Four of these hold two plates of a robot's forearm apart, and carry the actuators, the hand and its load from one plate to the other.

- Distance between the plates' facing sides: 142 mm.
- One M5 screw enters each end along the post's axis, 8 mm deep at the rear and 7 mm at the front.
- Load on each post: 300 N along it and 30 N across it, with both ends held square by the plates.
- Sideways give under that load: 0.3 mm at most.
- The post passes through an 11.5 mm hole in a circuit board.
- Beside it stands an actuator of 16 mm diameter, its axis 13.7 mm from the post's.
- Dry, indoors. Twelve a year.

The actuator leaves 13.7 − 8 = 5.7 mm from the post's axis, and the board 5.75. Round bar of 10 mm is the stock size that fits, with 0.7 mm to the actuator.

Is it stiff enough? With both ends held, 30 N moves one end by 30 × 142³ / (12 × 69,000 × 491) = 0.21 mm, inside the 0.3 allowed. The bending stress at the tapped end is 30 × 71 / 92 = 23 MPa, and 300 N along the post adds 5, which is little for 6061. Steel would give less, but weigh three times as much out on the arm.

So it is sawn bar, 142 mm long, with an M5 thread 12 mm deep in each end; both screws stop short of the bottom. It needs no flats or shoulders. The faces must be square and the four lengths equal, because they set the plates parallel.

The part in OpenSCAD (millimetres):

```openscad
// Long post.

$fn = 96;
eps = 0.01;

PITCH = 0.8;  // M5, ISO 261
Z_REAR = 72;
SEAT_T = 8;
J5_FACE = 71;
FOREARM_TOP = -(J5_FACE + Z_REAR + SEAT_T);
MOTOR_PLATE_Z = -293;

length = FOREARM_TOP - MOTOR_PLATE_Z;

// Blind thread up from z = 0, with the tap drill's run-out.
module tapped(m, pitch, depth) {
    translate([0, 0, -eps])
        cylinder(d = m, h = depth + eps);
    translate([0, 0, depth - eps])
        cylinder(d = m - pitch, h = 2.5 * pitch + eps);
}

module long_post() {
    difference() {
        cylinder(d = 10, h = length);
        tapped(5, PITCH, 12);
        translate([0, 0, length])
            mirror([0, 0, 1])
                tapped(5, PITCH, 12);
    }
}

long_post();
```
